Soft silicone fingers grip apples, but they need something stiff at their back to bring the force to the hand. That is this part: three to a hand, 180 a year.

Datum is the finger's pivot, x and y in the plane in which it swings. The finger's back is an arc through (-6, 17), (14, 43) and (51, 53) mm. Keep at least 1 mm of silicone over it. The finger is 20 mm wide and sits between two steel cheeks, joined by round spacers of 5 mm, 20 mm long, at (2, 20.5) and (6.5, 28). These spacers carry the part.

The fruit presses with up to 25 N at about (29, 35), in front of the back. The tip should give a little round the fruit. The part goes into the finger from the side, and is replaced with it. Juice and water get in.

The spine follows the finger's back, 1.4 mm below its surface, for about 60 mm. It is 19.6 mm wide, with the same section throughout, so it slides in sideways and the cheeks keep it there. The spacers hold the cheeks 20 mm apart, and printing holds only about 0.3 mm: a spine as wide as the finger could come out at 20.3 mm and keep the cheeks off the spacers. This one comes out at 19.9 mm at most.

Its thickness follows the bending: 9.5 mm at the root, 6.6 at mid-length and 1.8 at the tip, which can yield round the fruit. The two 5.2 mm holes slip over the spacers and keep at least 1.5 mm of wall. They can print as tight as 4.9 mm, so they must be drilled out to 5.2 mm. At the outer hole 25 N on a 24 mm lever gives about 3 MPa.

PA12 does not mind water or juice, and it is tough enough for a thin tip. Printing it from powder suits a curved taper at 180 a year; the shape can change with the finger, without a mould. Corners are rounded by 0.7 mm so that they do not cut the silicone.

CAD program (FreeCAD, mm):

```python
"""Finger spine. The stiff back that carries the grip to the cheeks; it slides sideways into its finger"""

import FreeCAD as App
import Part
from FreeCAD import Vector

FINGER_W = 20
SPINE_PLAY = 0.4  # between the cheeks, as printing holds only 0.3
FINGER_BACK = ((-6, 17), (14, 43), (51, 53))
ROOT_HOLES = ((2, 20.5), (6.5, 28))
SPACER_D = 5
SPINE, SPINE_COVER = ((0.03, 9.5), (0.45, 6.6), (0.86, 1.8)), 1.4  # how far along the finger's back, and how thick there


def spine_section(z):
    back = Part.Arc(*[Vector(x, y, z) for x, y in FINGER_BACK]).toShape()
    outer, inner = [], []
    for s, t in SPINE:
        point = back.valueAt(back.FirstParameter + s * (back.LastParameter - back.FirstParameter))
        inward = (back.Curve.Center - point).normalize()
        outer.append(point + inward * SPINE_COVER)
        inner.append(point + inward * (SPINE_COVER + t))
    return Part.Face(Part.Wire([
        Part.Arc(*outer).toShape(),
        Part.LineSegment(outer[-1], inner[-1]).toShape(),
        Part.Arc(*inner).toShape(),
        Part.LineSegment(inner[0], outer[0]).toShape(),
    ]))


width = FINGER_W - SPINE_PLAY
spine = spine_section(-width / 2).extrude(Vector(0, 0, width))
corners = [e for e in spine.Edges if e.BoundBox.ZLength > width / 2]
spine = spine.makeFillet(0.7, corners)

for x, y in ROOT_HOLES:
    spine = spine.cut(Part.makeCylinder((SPACER_D + 0.2) / 2, FINGER_W + 2, Vector(x, y, -FINGER_W / 2 - 1)))

result = spine
Part.show(result)
```
